- Purpose: floor for three battery packs side by side on a robot's deck, and lid of the hatch below them.
- Packs: 135 x 250 mm and 7.7 kg each. They slide in from behind and must stop at a fixed line.
- Datum: centre line and the packs' front faces, on the deck's top.
- Hatch: 95 mm either side of centre, from ahead of the packs to the deck's rear edge, 274 mm aft. Cables rise through it ahead of the packs.
- Deck threads, M5: 190 mm either side, 13 mm ahead; 118 and 190 mm either side, 263 mm aft. The rear four also hold a retainer on top.
- Deck screws end flush with the deck, 118 mm either side, 108 and 228 mm aft.
- Shelf legs stand 207 mm either side.
- Knocks: 2 g.
- It comes off for service. 400 a year.

The tray must be thin, smooth for sliding packs and stiff enough over a 190 mm gap. Sheet steel of 2 mm does this. The middle pack rests on its edges, 27.5 mm inside the hatch's rim. At 2 g each edge carries 76 N, so 76 x 27.5 / 167 = 13 MPa.

The front edge is bent up into a lip 28 mm high, which stops the packs with 0.5 mm of play. All three at 2 g press with 453 N. Even at the lip's top edge that gives 453 x 28 / 224 = 57 MPa, against 235.

The front screws would lie under the packs if they were in the floor. They sit instead in two tongues that reach forward beside the lip, where a driver gets at them. Relief notches of 5 mm part tongues and lip, so the bend doesn't tear. Ahead of the lip the hatch stays open for cables.

Four 8 mm holes clear the deck screws' ends. The tray is laser cut, bent and zinc plated.

The part in CadQuery (millimetres):

```python
"""Wide battery tray. The three packs slide on it against its lip; it is also the lid of the deck's hatch.

z is up and +y points aft. The origin lies on the robot's centre line, on the floor between the drive wheels:
the packs' front faces are at y = 132, and the deck's top is at z = 305.
"""

import cadquery as cq

COVER_SCREW_X = 190
TUB_TOP = 300
TUB_FLANGE = 130
DECK_T = 5
DECK_TOP = TUB_TOP + DECK_T
DECK_BACK = 406
DECK_SCREW_X, DECK_SCREW_YS = TUB_FLANGE - 12, (240, 360)
BATTERY = (135, 250, 170)
BATTERY_Y = 257
BATTERY_ROOM = BATTERY[1] / 2 + 0.5  # from a pack's middle to a lip
TRAY_T = 2
TRAY_LIP = 28
TRAY_HALF, TRAY_LIP_HALF, TRAY_SCREW_Y = 202, 168, 119
RETAINER_SCREW_Y = 395


def both(half):
    return -half, half


DECK_SCREW_SEATS = [(x, y) for x in both(DECK_SCREW_X) for y in DECK_SCREW_YS]
WIDE_TRAY_FIXINGS = [(x, TRAY_SCREW_Y) for x in both(COVER_SCREW_X)]
RETAINER_FIXINGS = [(x, RETAINER_SCREW_Y) for x in both(DECK_SCREW_X) + both(COVER_SCREW_X)]

lip, tongue = BATTERY_Y - BATTERY_ROOM - TRAY_T, TRAY_SCREW_Y - 9
root, relief = lip + 4 * TRAY_T, TRAY_LIP_HALF + 5

half = [
    (TRAY_LIP_HALF, lip + 2 * TRAY_T),
    (TRAY_LIP_HALF, root),
    (relief, root),
    (relief, tongue),
    (TRAY_HALF, tongue),
    (TRAY_HALF, DECK_BACK),
]
pan = (
    cq.Workplane("XY", origin=(0, 0, DECK_TOP))
    .polyline(half + [(-x, y) for x, y in half[::-1]])
    .close()
    .extrude(TRAY_T)
)
pan = pan.edges("|Z").edges(">>Y[-2]").fillet(2)  # the reliefs beside the lip
pan = pan.edges("|Z and (<Y or >Y)").fillet(5)

bent_lip = (
    cq.Workplane("YZ")
    .moveTo(lip, DECK_TOP + TRAY_LIP)
    .lineTo(lip, DECK_TOP + 2 * TRAY_T)
    .tangentArcPoint((2 * TRAY_T, -2 * TRAY_T))
    .lineTo(root, DECK_TOP)
    .lineTo(root, DECK_TOP + TRAY_T)
    .lineTo(lip + 2 * TRAY_T, DECK_TOP + TRAY_T)
    .tangentArcPoint((-TRAY_T, TRAY_T))
    .lineTo(lip + TRAY_T, DECK_TOP + TRAY_LIP)
    .close()
    .extrude(TRAY_LIP_HALF, both=True)
)

pan = (
    pan.union(bent_lip)
    .copyWorkplane(cq.Workplane("XY", origin=(0, 0, DECK_TOP + TRAY_T)))
    .pushPoints(WIDE_TRAY_FIXINGS + RETAINER_FIXINGS)
    .hole(5.5)
    .pushPoints(DECK_SCREW_SEATS)
    .hole(8)  # over the screws' tips
)

result = pan
```
